This part joins an actuator's track to its two-part gearbox. Datum: the lead screw's axis at the gearbox's front face, x inward, y across, z up.

The rail is 35 mm wide, z 2.5 to 20, and ends at x = 11.5. It has ports for 3.5 mm screws at (y, z) = (±13.5, 5.5) and (−13.5, 16). A trough-shaped strip, also 35 mm wide, lies below it at z −3 to −13.3. Rail and strip must stay apart.

The gearbox halves close round a mouth 39.6 mm wide, z −15.6 to 23.1, with a 3.4 mm groove behind it from x = 11.2. The groove has room to y = ±21 and from z = −22 to 28.

The 14 mm screw turns through the part, and two wire connectors, of 13.6 × 7.4 mm and 7.6 × 7.4 mm, must pass above it at assembly, one after the other. Expect 3 N m of twist. 100,000 a year.

The two halves can trap a flange without any screw of its own, so the part is a collar with a flange behind it, moulded in PA6-GF30. The mould parts at the flange, and one core forms the pocket.

The collar is 39.4 by 38.5 mm and fits the mouth with 0.1 mm to spare; its flat sides take the twist. The flange is 2.8 mm thick in the 3.4 mm groove and overlaps the mouth by 1 mm at the sides and 2.4 mm above and below.

Rail and strip enter a pocket 11.5 mm deep with 0.3 mm of clearance at its mouth. A tongue at each side, 4.9 mm high, keeps them apart.

The flange plate closes the pocket and takes the rail screws in 3.9 mm holes. A 16 mm bore clears the lead screw by 1 mm all round. Above it, a 14.5 × 8.2 mm window lets the connectors through, the wide one first.

The part in build123d (millimetres):

```python
"""Rail cap. Takes rail and strip, and hangs by its flange in both gearbox halves."""

from math import pi, tan
from build123d import *

DRAFT, FINE_DRAFT = 1, 0.6
RAIL_X1 = 11.5
RAIL_HALF, RAIL_TOP, RAIL_BOTTOM, RAIL_R = 17.5, 20, 2.5, 4
PORT_Y, PORT_LOW, PORT_HIGH = 13.5, 5.5, 16
PORTS = [(-PORT_Y, PORT_LOW), (PORT_Y, PORT_LOW), (-PORT_Y, PORT_HIGH)]
STRIP_TOP, STRIP_KNEE, STRIP_BOTTOM, STRIP_FLAT, STRIP_R = -3, -7.5, -13.3, 11.5, 4
SEAT_GAP, TONGUE_Y = 0.3, 16  # round rail and strip, at the pocket's mouth; and half the width left between the tongues
CAP_HALF, CAP_TOP, CAP_BOTTOM, CAP_R = 19.7, 23, -15.5, 6
CAP_PLATE, FLANGE_HALF, FLANGE_RISE, FLANGE_R, CAP_BORE = 2.8, 20.8, 2.5, 10, 16
WINDOW_W, WINDOW_H, WINDOW_R, WINDOW_Y, WINDOW_Z = 14.5, 8.2, 1, 2.6, 13.9  # passes the two wire connectors, the wide one first
RAIL_SCREW_HOLE = 3.9


def drafted(sketch, depth, angle, plane=Plane.XY):
    """The sketch as a solid that stands on the plane and narrows by the draft angle."""
    prisms = []
    for face in sketch.faces():
        with BuildPart() as prism:
            extrude(face, amount=depth, dir=(0, 0, 1))
            draft(prism.faces().filter_by(Plane.XY, reverse=True), Plane.XY, angle)
        prisms.append(prism.solid().moved(plane.location))
    return Part(prisms)


def patch(u0, u1, v0, v1, radius=0):
    """A rectangle given by its sides."""
    with BuildSketch() as area:
        with Locations(((u0 + u1) / 2, (v0 + v1) / 2)):
            if radius:
                RectangleRounded(abs(u1 - u0), abs(v1 - v0), radius)
            else:
                Rectangle(abs(u1 - u0), abs(v1 - v0))
    return area.sketch


def outline(*corners):
    """A polygon; a third number rounds its corner."""
    with BuildSketch() as area:
        Polygon(*[c[:2] for c in corners], align=None)
        for u, v, radius in (c for c in corners if len(c) == 3):
            fillet(area.vertices().sort_by_distance((u, v, 0))[0], radius)
    return area.sketch


def both_sides(*corners):
    """An outline that is symmetric about the upright axis, from the corners of its right half."""
    return outline(*corners, *[(-c[0], *c[1:]) for c in reversed(corners) if c[0]])


def toward_tip(x):
    """A plane across the track that faces the screw's free end."""
    return Plane(origin=(x, 0, 0), x_dir=(0, -1, 0), z_dir=(-1, 0, 0))


def rail_outline(gap=0):
    return both_sides((RAIL_HALF + gap, RAIL_BOTTOM - gap, 0.6), (RAIL_HALF + gap, RAIL_TOP + gap, RAIL_R + gap))


def strip_outline(gap=0):
    knee = gap * tan(pi / 8)
    return both_sides((STRIP_FLAT + knee, STRIP_BOTTOM - gap, STRIP_R + gap), (RAIL_HALF + gap, STRIP_KNEE - knee, STRIP_R + gap), (RAIL_HALF + gap, STRIP_TOP + gap, 0.6))


def track_seat():
    """The pocket that takes rail and strip; a tongue stays in each side slot and keeps them apart."""
    with BuildSketch() as seat:
        add(rail_outline(SEAT_GAP))
        add(strip_outline(SEAT_GAP))
        add(patch(-TONGUE_Y, TONGUE_Y, STRIP_TOP - 1, RAIL_BOTTOM + 1))
    return seat.sketch


def cap_outline(gap=0, lean=0, radius=CAP_R):
    """The rail cap's collar, across the track."""
    top, bottom, y = CAP_TOP + gap, CAP_BOTTOM - gap, CAP_HALF + gap
    return both_sides((0, bottom - lean), (y, bottom, radius + gap), (y, top, radius + gap), (0, top + lean))


with BuildPart() as cap:
    add(drafted(cap_outline(), RAIL_X1, FINE_DRAFT, toward_tip(RAIL_X1)))
    add(drafted(patch(-FLANGE_HALF, FLANGE_HALF, CAP_BOTTOM - FLANGE_RISE, CAP_TOP + FLANGE_RISE, FLANGE_R), CAP_PLATE, DRAFT, Plane.YZ.offset(RAIL_X1)))
    add(drafted(track_seat(), RAIL_X1, FINE_DRAFT, Plane.YZ), mode=Mode.SUBTRACT)
    chamfer(cap.faces().sort_by(Axis.X)[0].inner_wires()[0].edges(), 0.3)
    with BuildSketch(Plane.YZ.offset(RAIL_X1)):
        Circle(CAP_BORE / 2)
        with Locations(*PORTS):
            Circle(RAIL_SCREW_HOLE / 2)
        with Locations((WINDOW_Y, WINDOW_Z)):
            RectangleRounded(WINDOW_W, WINDOW_H, WINDOW_R)
    extrude(amount=CAP_PLATE, mode=Mode.SUBTRACT)

result = cap.part
```
